Please design the part that holds a robot joint's motor in its housing, 1,500 a year. It carries the stator, the shaft's rear bearing, a brake and a circuit board, and leads their heat away.

Datum is the housing's web. There the part sits in a 98 mm recess, 3 mm deep, over four M3 threads on a 91 mm circle. Sixteen M4 screw heads, 4 mm high, stand on the web on a 77 mm circle. The steel stator is 76 h7, its stack from 8 to 25 mm, with windings 3 mm beyond each end. The air gap is only 0.5 mm. The bearing is 42 mm across and lies from 29 to 36 mm; it goes in through the stator's 46 mm bore.

Behind come the brake (63 mm across, three M3 on 56), the board's four M3 spacers on 70, and a heat bridge with two M3 screws. Motor and sensor leads run backward. Peak torque is 4 N m, at up to 60 K warmer. The housing is 108 mm wide inside. Under the web, on a 102 mm circle, lie the joint's twelve M4 output screws; a straight key must reach them from behind, past the part.

A 0.5 mm air gap means that stator, bearing and housing must share one axis. So I turn pilot, stator bore and bearing seat in one chucking, from 6061-T6, which also carries heat well.

The stator is shrunk in, with no screws or keys. The bore is 75.87 mm, 0.13 under. At 60 K warmer the aluminium gives up about 76 × 11.6e-6 × 60 = 0.053 mm, and the grip remains even with a stator at the small end of h7. Cold, the 3 mm wall carries about 0.13 / 76 × 69,000 = 118 MPa, well within T6. Heated by 100 K, the bore opens 0.18 mm and the stator drops in.

The foot flange is 97.96 mm across and 9 mm thick, hollowed to 5 mm height over the M4 heads. The bearing seat opens toward the stator and ends at a lip. The back wall is 8.5 mm thick there, enough for the threads of brake, spacers and heat bridge. A 6 mm and a 3 mm hole pass the leads. Twelve round notches, 5 mm across on the 102 mm circle, take 0.5 mm off the flange's edge and let the key pass to the output screws.

The model, in FreeCAD:

```python
"""Large stator support. The housing's web, on which its foot stands, is at z = 45; the brake's side looks up."""

import math
import FreeCAD as App
import Part
from FreeCAD import Vector

PITCH = {2: 0.4, 2.5: 0.45, 3: 0.5, 4: 0.7, 5: 0.8, 6: 1, 8: 1.25, 10: 1, 12: 1, 16: 1.5}  # M10, M12 and M16 are fine threads
CLEAR = {2: 2.4, 2.5: 2.9, 3: 3.4, 4: 4.5, 5: 5.5, 6: 6.6, 8: 9}
HEAD = {2: 3.8, 2.5: 4.5, 3: 5.5, 4: 7, 5: 8.5, 6: 10, 8: 13}  # ISO 4762
DRILL_POINT = 140
SLIP = 0.04
SEAT = 0.01
LEAD = 0.4  # lead-in chamfer


class LARGE:
    m, screws, circle = 4, 12, 102  # output face
    ring_circle = 77
    cam_m, web = 3, (38, 45)
    bearing, rear = (30, 42, 7), 74
    stator_d, shrink, stack, slots, lead_hole = 76, 0.13, (53, 70), 18, 6
    support_d, support_flange, support_lip, support_circle, support_m = 82, 98, 9, 91, 3
    brake_d, brake_circle = 63, 56
    standoff_circle = 70
    back = rear + bearing[2] + 1.5
    lead_r = (brake_d + lead_hole) / 2 + 0.3


BRIDGE_FOOT = (-41, -32)
BRIDGE_SCREWS = (-9, 9)
STANDOFF_TURN = 45
BRAKE_TURN = 0
MOTOR_LEAD_TURN = 180
HALL_HOLE = 3
SERVICE_TURN = 22.5
KEY_WAY = 4


def polar(r, angle):
    return r * math.cos(math.radians(angle)), r * math.sin(math.radians(angle))


def circle(d, count, start=0):
    return [polar(d / 2, start + 360 * k / count) for k in range(count)]


def grid(xs, ys):
    return [(x, y) for x in xs for y in ys]


def chamfered(points):
    """A half section (r, z) or (r, z, chamfer), with its chamfers drawn out."""
    found = []
    for before, here, after in zip([points[-1], *points], points, [*points[1:], points[0]]):
        p = Vector(here[0], 0, here[1])
        if len(here) > 2:
            for q in (before, after):
                found.append(p + (Vector(q[0], 0, q[1]) - p).normalize() * here[2])
        else:
            found.append(p)
    return found


def revolved(points):
    """The solid of a half section, revolved about z."""
    corners = chamfered(points)
    face = Part.Face(Part.makePolygon([*corners, corners[0]]))
    return face.revolve(Vector(0, 0, 0), Vector(0, 0, 1), 360)


def through_holes(z, at, d, depth):
    """Cylinders that rise from height z."""
    return [Part.makeCylinder(d / 2, depth, Vector(x, y, z)) for x, y in at]


def blind_holes(z, at, d, depth, pitch=0):
    """Holes down from height z, with a drill's point; those with a pitch are tapped."""
    core, core_depth = d - pitch, depth + 3 * pitch
    side = [(0, 0), (d / 2, 0), (d / 2, -depth)]
    if pitch:
        side += [(core / 2, -depth), (core / 2, -core_depth)]
    point = core / 2 / math.tan(math.radians(DRILL_POINT / 2))
    cutter = revolved([*side, (0, -core_depth - point)])
    return [cutter.translated(Vector(x, y, z)) for x, y in at]


def support_section(s):
    foot, seat, bore = s.web[1], s.bearing[1] / 2 + SEAT, (s.stator_d - s.shrink) / 2  # shrunk onto the stator: it still grips when 60 K warmer
    heads, flange = (s.ring_circle + HEAD[s.m]) / 2 + 0.8, (s.support_flange - SLIP) / 2
    return [(heads, foot), (flange, foot, LEAD), (flange, foot + s.support_lip), (s.support_d / 2, foot + s.support_lip), (s.support_d / 2, s.back, LEAD), (seat - 1.5, s.back),
            (seat - 1.5, s.rear + s.bearing[2]), (seat, s.rear + s.bearing[2]), (seat, s.rear, LEAD), (bore - 1, s.rear), (bore - 1, s.stack[1]), (bore, s.stack[1]),
            (bore, foot + s.m + 1, 0.3), (heads, foot + s.m + 1)]


def hall_turn(s):
    """The Hall sensors' leads leave the stator one coil before the motor's."""
    return MOTOR_LEAD_TURN - 360 / s.slots


def support_holes(s):
    wall = s.back - s.rear
    return [*through_holes(s.web[1], circle(s.support_circle, 4, 45), CLEAR[s.support_m], s.support_lip),
            *through_holes(s.rear, circle(s.brake_circle, 3, BRAKE_TURN), s.cam_m, wall),
            *through_holes(s.rear, circle(s.standoff_circle, 4, STANDOFF_TURN), s.support_m, wall),
            *blind_holes(s.back, [polar(s.lead_r, MOTOR_LEAD_TURN)], s.lead_hole, wall + 0.5),
            *blind_holes(s.back, [polar(s.lead_r, hall_turn(s))], HALL_HOLE, wall + 0.5),
            *blind_holes(s.back, grid(BRIDGE_SCREWS, [sum(BRIDGE_FOOT) / 2]), 3, 5.5, PITCH[3])]


s = LARGE

support = revolved(support_section(s))
key_ways = through_holes(0, circle(s.circle, s.screws, SERVICE_TURN), KEY_WAY + 1, s.back)
support = support.cut(key_ways).cut(support_holes(s)).removeSplitter()

result = support
Part.show(result)
```
